Job: close the gap where a round arm tube enters the plastic shell of a spraying drone's hub.

- Shell: 2 mm thick, with a round hole of 40 mm.
- Tube: 35 mm outside, smooth, through the middle of the hole. The shell's wall leans, so the tube stands 3° off square to it.
- The tube carries no load here and does not move in flight. It is pushed through from outside at assembly, and pulled out again when a damaged arm is changed.
- The seal must stay in the shell during both, and go in by hand from outside.
- It meets crop chemicals, sun, dust and a hose every evening.
- Four to a machine, 1,600 a year.

A ring that snaps into the hole needs no glue and can be replaced in the field. EPDM suits water and sun, and it stretches enough to be stripped off the mould's groove, so the tool stays simple. Its weak spot is oil: oily crop products, and the solvents in some concentrates, swell it. Splashes of these must be hosed off the same day, and a swollen seal replaced.

A groove 2 mm wide takes the shell's wall. Outside it a 46 mm flange covers the hole's edge. Inside, a barb stands 1.2 mm proud of the hole all round and tapers to 39.4 mm, so it finds the 40 mm hole before it has to be squeezed.

The lip's bore is 33.4 mm, which presses it 0.8 mm onto the tube all round. That takes up the 3° lean. Behind the lip the bore opens to 36.8 mm, so only the lip rubs when an arm goes in or out, and the barb is not dragged along by the tube.

The tube's end is cut square and comes from outside. On a flat outer face it would land 0.8 mm all round, and could push the seal into the hub instead of opening it. So the lip is bevelled to open from 33.4 to 36 mm over its outermost 2 mm, and the tube enters with 0.5 mm to spare all round. The bevel stands 33° to the seal's axis. Dry rubber can have a friction of about 1, and on a bevel steeper than 45° the tube would then carry the lip along. Between its two slopes 0.5 mm of the lip's bore stays straight; pressed onto the tube, the lip bears on about 2 mm.

The part in CadQuery (millimetres):

```python
"""Arm seal. Snaps into the shell's wall; its lip bears on the arm tube, and is bevelled outside to let the tube in."""

import cadquery as cq

SHELL_WALL = 2
ARM_HOLE = 40
TUBE_D = 35


def turned(*points):
    """Half section (radius, z) of a piece that is round about z."""
    return cq.Workplane("XZ").polyline(points).close().revolve(360, (0, 0), (0, 1))


hole, lip = ARM_HOLE / 2, TUBE_D / 2 - 0.8
result = turned((lip, 1.5), (lip + 1.3, 3.5), (hole, 3.5), (hole + 3, 1), (hole + 3, 0), (hole, 0), (hole, -SHELL_WALL), (hole + 1.2, -SHELL_WALL),
                (hole + 1.2, -SHELL_WALL - 0.6), (hole - 0.3, -SHELL_WALL - 2), (hole - 1.6, -SHELL_WALL - 2), (hole - 1.6, 0), (lip, 1))
```
